- A cover for a ring of screws on a robot's forearm, at the elbow end.
- The forearm tube, 81 mm outside, leaves a round elbow face 100 mm across. That face is the datum.
- Sixteen countersunk heads, 9 mm wide, lie 9 mm from it, just below the tube's surface. A notch 4 mm wide runs 6.5 mm in from the tube's end.
- Keep dust and splashes out of both.
- It goes on over the tube's far end before the next joint is fitted. Later it must clear the screws with that joint in place.
- The forearm swings close to people.
- One per arm, 600 arms a year.

The screws' countersinks end about 14 mm from the elbow's face. A collar 17 mm long covers them and leaves about 3 mm of unbroken tube to seal on. It needs no fastener: the free bore is 79.4 mm, 2 % less than the tube, so the silicone holds by its stretch and can still be pushed along the tube for a repair.

On the tube the outside is 100 mm, level with the elbow, so the thick wall fills the step between elbow and tube. I make it 98.6 mm free, because the stretch swells the outside too: moulded at 100 mm, the collar would grow to about 101.4 mm on the tube and stand 0.7 mm proud of the elbow. The mould itself is cut larger, outside and bore alike, by the silicone's shrinkage. The outer edge at the free end is rounded by 5 mm, because it faces anyone working beside the forearm. That rounding and the thick wall suit a simple press mould better than cutting from tube.

The part in FreeCAD (millimetres):

```python
"""Elbow collar."""

import FreeCAD as App
import Part
from FreeCAD import Vector

COLLAR_BORE = 0.98  # share of the tube's diameter; the collar is drawn free, bore and outside alike
COLLAR_SWELL = 0.7  # a side, that the outside grows when the collar is stretched onto the tube
FOREARM_TUBE = 40.5
BEND_END = 50
ELBOW_COLLAR = (BEND_END - COLLAR_SWELL, 17, 5)


def make_collar(radius, length, rounding):
    """Covers the forearm tube's screws at the elbow end; z runs from the elbow's face along the tube."""
    collar = Part.makeCylinder(radius, length).cut(Part.makeCylinder(COLLAR_BORE * FOREARM_TUBE, length))
    top = [e for e in collar.Edges if abs(e.BoundBox.ZMin - length) < 0.01]
    return collar.makeFillet(rounding, [max(top, key=lambda e: e.Length)])


result = make_collar(*ELBOW_COLLAR)
Part.show(result)
```
